- Job: the low front deck of an underwater vehicle, spanning its two side plates and carrying an electronics housing and a gripper.
- Positions in mm: x aft from the vehicle's middle, y from its centre line.
- Side plates: rebates 20.4 high with floors at y ±230, from x −195 to −57. M5 screws enter at mid-height at x −180, −144, −108 and −72.
- Housing feet on top: M6 screws from below at x −166 and −86, y ±85.
- Gripper stand on top: foot from x −271 to −231 and y ±45, M6 screws at x −262 and −240, y ±34.
- Load: 30 N downward at x −540, from the gripper. The housing nearly floats.
- Two vertical thruster jets, 96 across, blow down at (−135, ±154). Block as little of them as possible.
- Sea water; 40 a year.

Two needs conflict here: the deck must span 460 mm between the plates, and two jets must pass through it. I rout it from 20 mm HDPE sheet, with a window of 76 × 98 mm under each jet. The front edge steps back to x −175, so only a 13 mm strip crosses the jet ahead of each window. A 26 mm strip remains behind.

The gripper's load twists the deck by 30 × 0.414 = 12.4 N m. Per side, the two strips, 95 mm apart, share it as about 65 N up and down. Bending across the window then gives about 4 MPa in the narrow strip, which HDPE carries.

A tongue 110 mm wide runs forward under the gripper stand. Its root is rounded at 45 mm and sees about 1.5 MPa. Four barrel nuts per side take the edge screws, as threads in the plastic would creep.

The model, in build123d:

```python
"""Front shelf."""

from itertools import product as pairs
from build123d import *

Y = Vector(0, 1, 0)
Z = Vector(0, 0, 1)
SIDES = FORE, AFT = (-1, 1)
CORNERS = list(pairs(SIDES, SIDES))  # fore port, fore starboard, aft port, aft starboard
UP = (Align.CENTER, Align.CENTER, Align.MIN)
WIDTH = 480
PLATE_T = 12
INNER = WIDTH / 2 - PLATE_T
REBATE = 2
SPAN = INNER + REBATE
DECK_T, NUT_INSET, NUT_D, NUT_L, NUT_TIGHT = 15, 13, 8, 10, 0.1
FRONT_T = 20
FRONT_X = -126
FRONT_HALF = 66
FRONT_PITCH = 36
FRONT_WAIST = -175
FRONT_SCREW_X = [FRONT_X + FRONT_PITCH * k for k in (-1.5, -0.5, 0.5, 1.5)]
TONGUE_X, TONGUE_HALF = -272, 55
WASH_AT, WASH_SIZE, WASH_R = (-124, 152), (76, 98), 16  # the shelf's windows under the fore lift thrusters
LOW_SADDLE_Y = 85
LOW_SADDLE_SCREW = 40
STAND_X = -251
STAND_FOOT = 34
STAND_ROW = 11
CLEAR = {3: 3.4, 4: 4.5, 5: 5.5, 6: 6.6, 8: 9}


def hole(spot, along, d, depth, **more):
    return {"at": tuple(Vector(spot)), "along": tuple(along), "d": d, "depth": depth, **more}


def drill(holes):
    """Cuts the holes out of the part being built; threads are plain, at the major diameter."""
    for h in holes:
        with Locations(Plane(h["at"], z_dir=h["along"])):
            Cylinder(h.get("ream", h["d"]) / 2, h["depth"], align=UP, mode=Mode.SUBTRACT)
            if "tap" in h:
                Cylinder(h["tap"] / 2, h["tap_depth"], align=UP, mode=Mode.SUBTRACT)
            if "countersink" in h:
                Cone(h["countersink"] / 2, 0, h["countersink"] / 2, align=UP, mode=Mode.SUBTRACT)


def outline(corners):
    """A face from corners (x, y, radius)."""
    face = Face(Wire.make_polygon([c[:2] for c in corners]))
    for x, y, r in corners:
        if r:
            face = face.fillet_2d(r, [face.vertices().sort_by_distance((x, y, 0))[0]])
    return face if face.normal_at().Z > 0 else -face


def flipped(corners, sx=-1, sy=1):
    return [(sx * x, sy * y, r) for x, y, r in corners]


def both_sides(half):
    """The corners at +y, completed about the x axis."""
    return half + flipped(half, 1, -1)[::-1]


def nut_holes(screws, thickness=DECK_T):
    """For each screw that enters a deck's edge (x, y, inward): its own hole, and across it the barrel nut's, which grips the nut and whose floor sets its height."""
    return ([hole((x, y, 0), s * Y, CLEAR[5], 23) for x, y, s in screws],
            [hole((x, y + s * NUT_INSET, thickness / 2), -Z, NUT_D - NUT_TIGHT, (thickness + NUT_L) / 2) for x, y, s in screws])


def face_holes(spots, size, thickness=DECK_T):
    return [hole((x, y, thickness / 2), -Z, CLEAR[size], thickness) for x, y in spots]


shelf_screws = lambda xs: [(x, s * SPAN, -s) for s in SIDES for x in xs]
LOW_SADDLE_SPOTS = [(FRONT_X + e * LOW_SADDLE_SCREW, s * LOW_SADDLE_Y) for s, e in CORNERS]
STAND_SPOTS = [(STAND_X + e * STAND_ROW, s * STAND_FOOT) for e, s in CORNERS]
FRONT_EDGE_HOLES, FRONT_NUT_HOLES = nut_holes(shelf_screws(FRONT_SCREW_X), FRONT_T)
FRONT_HOLES = FRONT_NUT_HOLES + face_holes(LOW_SADDLE_SPOTS + STAND_SPOTS, 6, FRONT_T)


def front_shelf_face():
    fore, aft = FRONT_X - FRONT_HALF, FRONT_X + FRONT_HALF
    with BuildSketch() as s:
        add(outline(both_sides([(aft, SPAN, 3), (fore, SPAN, 3), (fore, 202, 10), (FRONT_WAIST, 185, 20), (FRONT_WAIST, TONGUE_HALF, 45), (TONGUE_X, TONGUE_HALF, 12)])))
        with Locations([(WASH_AT[0], side * WASH_AT[1]) for side in SIDES]):
            RectangleRounded(*WASH_SIZE, WASH_R, mode=Mode.SUBTRACT)
    return s.sketch.face()


face = front_shelf_face()
thickness = FRONT_T
holes = FRONT_HOLES + FRONT_EDGE_HOLES

with BuildPart() as p:
    extrude(face, thickness / 2, both=True)
    drill(holes)

result = p.part
```
